This cover closes the left side of a floor cleaning robot and holds two distance sensors. 1,500 a year.

- Datum: robot's centre at floor level; x rearward, y to the left, z up, in mm.
- Outer surface at z 178: y 210, turning into corners of radius 119 in front and 105 behind. Above, it leans 5.9° inward and 2.1° rearward; below, it tucks in by 12 to its lower edge at z 157, which rises in front to z 174, between x −150 and −188.
- Front and rear panels begin at y 81.6; leave 0.8 between.
- Above: a bonded trim band. Its lower edge lies 3 under a line that rises 11.3° rearward from z 413 at x −184.
- Frame face at y 143: M4 nuts at x −94 and 66, z 167; a 10 mm rubber grommet at x 23, z 420.
- A moving slider inside reaches y 167, between x 33 and 113 and down to z 197.
- Sensors: two, 14 dia, 20 apart, at z 199 on the front corner, facing 45° outward.
- Sees knocks, splashes and detergent. Painted to match its neighbours; no visible screws from standing height.

A large, curved, painted cover at 1,500 a year suits injection moulding. ABS takes paint well and stands knocks and mild detergent. The skin is 3 mm thick and stays outside the slider's path.

Two screws and a peg hold it. The screws sit in deep wells that reach in to the frame, each with a 2.5 mm floor under the head. They are at z 167, in the tucked lower edge, so they don't show from above. The peg pushes into the rubber grommet near the top, which locates the shell without a third screw. It is cored from its tip to keep a thick lump from sinking the visible face. The core is 8.2 mm across at the tip and 45 mm deep, so that it ends at the skin. The peg's wall grows from 0.9 mm at its tip to 1.8 mm at its root, 61% of the skin, where about 60% is safe. A core of 6.8 mm, 44 mm deep, would leave 2.5 mm at the root, 84% of the skin, and stop 0.8 mm short of it.

Wells and peg all point sideways, the way the shell goes on, and have 0.6° of draft. A knock can start a crack in a sharp inside corner, so their roots and the end of the peg's core have a radius of 0.8 mm. The two 14 mm sensor holes face 45° to that direction. They are drilled after moulding, which saves a slide in the tool. The top edge is cut along the sloping trim line.

The part in CadQuery (millimetres):

```python
"""Left side shell, on the brief's datum but with y to the right: the brief's y values are negative here."""

import math
import cadquery as cq

SIDES = (-1, 1)  # left, right
FAR = 600
WALL, THIN, SEAM, SLIGHT = 3, 2.5, 0.8, 0.6  # the last is degrees of draft
FRAME_T = 3
CLEAR = {3: 3.4, 4: 4.5, 5: 5.5, 6: 6.6}  # clearance holes
BODY_PLAN = [(-92, -91, 119, 0), (92, -105, 105, 276), (92, 105, 105, 0), (-92, 91, 119, 500)]
BODY_Z, BODY_TOP, TUCK_Z, TUCK_IN, TUCK_R, SLOT_TOP = 178, 545, 157, 13, 10, 174
BODY_TAPER, BODY_SHIFT = 5.9, 2.1  # degrees: the walls lean in, and the whole body leans back
PANEL_HALF = 82
TRIM_AT = (-184, 0, 413)
TRIM_SLOPE = 11.3
TRIM_W = 6
SHELL_SCREW_X, SHELL_SCREW_Z, SHELL_PEG = (-94, 66), 167, (23, 420)
PEG_D = 10
RIB_ROOT_R = 0.8  # inside corners where the wells and the peg meet the skin
SONAR_Z = 199
SONAR_ANGLE = 45
SONAR_PITCH = 20
SONAR_D = 14
UPRIGHT_Y = 140.2


def tan(degrees):
    return math.tan(math.radians(degrees))


def outline(plan, inset=0):
    """The closed line round a plan's corner circles, moved inward by inset."""
    sides = []
    for (x, y, r, bulge), (x2, y2, r2, _) in zip(plan, plan[1:] + plan[:1]):
        a, b = cq.Vector(x, y), cq.Vector(x2, y2)
        run, way = (b - a).Length, (b - a).normalized()
        out = cq.Vector(way.y, -way.x)
        if bulge:
            foot = ((bulge - r) ** 2 - (bulge - r2) ** 2 + run ** 2) / (2 * run)
            centre = a + way * foot - out * math.sqrt((bulge - r) ** 2 - foot ** 2)
            first, last = (a - centre).normalized(), (b - centre).normalized()
        else:
            centre, slope = None, (r - r2) / run
            first = last = way * slope + out * math.sqrt(1 - slope ** 2)
        sides.append((a, r, first, b, r2, last, centre, bulge))
    edges = []
    for before, (a, r, first, b, r2, last, centre, bulge) in zip(sides[-1:] + sides, sides):
        start, end = a + first * (r - inset), b + last * (r2 - inset)
        turn = first - before[5]
        middle = a + cq.Vector(turn.y, -turn.x).normalized() * (r - inset)
        edges.append(cq.Edge.makeThreePointArc(a + before[5] * (r - inset), middle, start))
        if bulge:
            crown = centre + (first + last).normalized() * (bulge - inset)
            edges.append(cq.Edge.makeThreePointArc(start, crown, end))
        else:
            edges.append(cq.Edge.makeLine(start, end))
    return cq.Wire.assembleEdges(edges)


def stack(plan, levels):
    """A solid through a plan at each (height, inset, shift along x)."""
    wires = [outline(plan, inset).moved(cq.Location(cq.Vector(shift, 0, z))) for z, inset, shift in levels]
    return cq.Workplane(obj=cq.Solid.makeLoft(wires, True))


def taper(d, foot, length, draft):
    """A round boss or core pin from its foot toward -y, d across at the foot and narrowing outward."""
    return cq.Workplane(
        obj=cq.Solid.makeCone(
            d / 2, d / 2 - length * tan(draft), length, cq.Vector(*foot), cq.Vector(0, -1, 0)
        )
    )


def body_level(z, inset=0):
    return z, inset + (z - BODY_Z) * tan(BODY_TAPER), (z - BODY_Z) * tan(BODY_SHIFT)


def body_form(inset=0, top=BODY_TOP + 20):
    """The robot's whole body, tucked in below BODY_Z."""
    form = stack(BODY_PLAN, [(TUCK_Z - 2, TUCK_IN + inset * 1.2, 0), (BODY_Z, inset, 0), body_level(top, inset)])
    return form.edges().filter(lambda edge: abs(edge.Center().z - BODY_Z) < 0.01).fillet(TUCK_R - inset)


def above_trim(rise):
    plane = cq.Plane(TRIM_AT, (1, 0, tan(TRIM_SLOPE)), (-tan(TRIM_SLOPE), 0, 1))
    return cq.Workplane(plane).workplane(offset=rise).rect(2 * FAR, 2 * FAR).extrude(FAR)


def below_slot():
    """What lies under the body's lower edge, which rises in front."""
    return (
        cq.Workplane("XZ")
        .polyline([(-FAR, 0), (FAR, 0), (FAR, TUCK_Z), (-150, TUCK_Z), (-188, SLOT_TOP), (-FAR, SLOT_TOP)])
        .close()
        .extrude(FAR, both=True)
        .edges(cq.selectors.NearestToPointSelector((-150, 0, TUCK_Z)))
        .fillet(40)
        .edges(cq.selectors.NearestToPointSelector((-188, 0, SLOT_TOP)))
        .fillet(30)
    )


def sonar_plane():
    """On the body's front left corner, z pointing out of the skin."""
    _, inset, shift = body_level(SONAR_Z)
    x, y, r, _ = BODY_PLAN[0]
    angle = math.radians(SONAR_ANGLE)
    out = cq.Vector(-math.cos(angle), -math.sin(angle), 0)
    way = out + cq.Vector(0, 0, tan(BODY_TAPER) - out.x * tan(BODY_SHIFT))
    return cq.Plane(cq.Vector(x + shift, y, SONAR_Z) + out * (r - inset), cq.Vector(0, 0, 1).cross(out), way)


def at_root(edge):
    """Whether a well or the peg meets the skin in this edge."""
    middle, axes = edge.positionAt(0.5), [*[(x, SHELL_SCREW_Z) for x in SHELL_SCREW_X], SHELL_PEG]
    return middle.y < -170 and any(5 < math.dist((middle.x, middle.z), axis) < 7.5 for axis in axes)


def side_shell_moulding():
    """The left shell before its sonar holes are drilled."""
    well_y = -UPRIGHT_Y - FRAME_T
    peg = (SHELL_PEG[0], -UPRIGHT_Y + 3, SHELL_PEG[1])

    posts = taper(PEG_D, peg, 70, -SLIGHT)
    for x in SHELL_SCREW_X:
        posts = posts.union(taper(12.4, (x, well_y, SHELL_SCREW_Z), 70, -SLIGHT))

    left = cq.Workplane("XZ", origin=(0, -PANEL_HALF - SEAM / 2, 0)).rect(2 * FAR, 4 * FAR).extrude(FAR)
    part = (
        posts.intersect(body_form(WALL / 2))
        .union(body_form().cut(body_form(WALL)))
        .intersect(left)
    )
    part = part.edges().filter(at_root).fillet(RIB_ROOT_R)
    part = part.cut(above_trim(-TRIM_W / 2)).cut(below_slot())

    for x in SHELL_SCREW_X:
        part = part.cut(taper(8.4, (x, well_y - THIN, SHELL_SCREW_Z), 80 - THIN, -SLIGHT))
    screw_holes = (
        cq.Workplane("XZ", origin=(0, well_y + 1, 0))
        .pushPoints([(x, SHELL_SCREW_Z) for x in SHELL_SCREW_X])
        .circle(CLEAR[4] / 2)
        .extrude(6)
    )
    core = taper(PEG_D - 1.8, peg, 45, SLIGHT)  # ends at the skin, so that the peg leaves no sink mark
    return part.cut(screw_holes).cut(core.edges("<Y").fillet(RIB_ROOT_R))


sonar_eyes = (
    cq.Workplane(sonar_plane())
    .workplane(offset=-8)
    .pushPoints([(s * SONAR_PITCH / 2, 0) for s in SIDES])
    .circle(SONAR_D / 2)
    .extrude(11)
)

result = side_shell_moulding().cut(sonar_eyes)
```
